Behind a floor scrubber's brushes, this blade holds back the water so that suction can lift it. It must leave the floor dry at 1.05 m/s.

It lies against the outside of a curved steel rib of 423 mm radius that spans 121°. Heights count from the floor: the rib reaches from 16 to 40 mm, where a beam plate closes the top. A steel strap from 18 to 38 mm clamps the blade from outside with nine M4 screws, at 28 mm height and every 13.6° about the middle. In work, rollers let the beam sink 3 mm, and the blade must bend by that much.

Grit and detergent wear it. Hire staff change it with a hex key, and would like more than one life from each. 200 a year, plus spares.

To dry, the edge must be unbroken and supple, so the blade is a plain strip of natural rubber, 4 mm thick, without notches. Natural rubber bends easily and resists wear by grit.

It is cut flat from sheet, 40 mm high and about 900 long, and takes its curve from the rib when the strap is screwed down. That needs no mould, and spares travel flat.

The strip fills the height from the floor to the beam plate. Below the rib 16 mm hang free, four times the thickness, which lets the blade lie over when the beam sinks by 3 mm.

Nine holes of 4.5 mm stand at 28 mm height, evenly about the middle. The pattern is therefore the same from both sides: when the wiping corner is worn, the strip is turned end for end, and its other lower corner takes over. That gives two lives.

The model, in build123d:

```python
"""Rear blade."""

import math
from build123d import *

WALL = 4  # the machine's covers: from here to DOOR_Y, sizes of its body serve only as defaults in on_back, which the blade doesn't use
HALF_WIDTH = 430
CORNER_R, CORNER_Y = 100, 465  # upper rear corners
BOW_R = 700  # the back
BOW_TURN = math.degrees(math.asin((HALF_WIDTH - CORNER_R) / (BOW_R - CORNER_R)))
BOW_Y = CORNER_Y - (BOW_R - CORNER_R) * math.cos(math.radians(BOW_TURN))  # its centre
FACET_DEPTH = 14
PANEL_INSET = FACET_DEPTH + WALL
PANEL_SHIFT = 30
DOOR_R, DOOR_Y = BOW_R - PANEL_INSET, BOW_Y - PANEL_SHIFT
M4_HOLE = 4.5
BEAM_Z = 40
BLADE_T = 4
STRAP_T = 1.5
BLADE_SCREW_Z = 28
REAR_ARC = (197, 423, 60.5)


def sin(degrees):
    return math.sin(math.radians(degrees))


def cos(degrees):
    return math.cos(math.radians(degrees))


def on_back(turn, z, r=DOOR_R, centre_y=DOOR_Y):
    """The tangent plane on an upright cylinder, so many degrees round from +y toward +x."""
    return Plane((r * sin(turn), centre_y + r * cos(turn), z), (-cos(turn), sin(turn), 0), (sin(turn), cos(turn), 0))


def arc_band(arc, inner, outer, z):
    """Part of a ring about the centre of a blade's arc; inner and outer count from its radius."""
    centre, radius, half = arc
    with BuildSketch(Plane.XY.offset(z)) as band:
        with BuildLine():
            a, b = (CenterArc((0, centre), radius + r, 90 - half, 2 * half) for r in (inner, outer))
            Line(a @ 0, b @ 0)
            Line(a @ 1, b @ 1)
        make_face()
    return band.sketch


def blade_seats(arc, out, turns=tuple(k * 0.225 for k in range(-4, 5)), z=BLADE_SCREW_Z):
    """On the outside of a blade's strap; out is -1 at the front and 1 at the rear."""
    centre, radius, half = arc
    seats = [on_back(half * k, z, radius + out * (BLADE_T + STRAP_T), centre) for k in turns]
    return [Plane(seat.origin, seat.x_dir, seat.z_dir * out) for seat in seats]


SUB = Mode.SUBTRACT
arc = REAR_ARC
out = 1
begin = 0
thickness = BLADE_T
bottom = 0
top = BEAM_Z
hole = M4_HOLE
edge = 0

with BuildPart() as band:
    extrude(arc_band(arc, out * begin, out * (begin + thickness), bottom), top - bottom, dir=(0, 0, 1))
    if edge:
        chamfer(band.edges().filter_by(Plane.XY), edge)
    with Locations(*blade_seats(arc, out)):
        Cylinder(hole / 2, 24, mode=SUB)

result = band.part
```
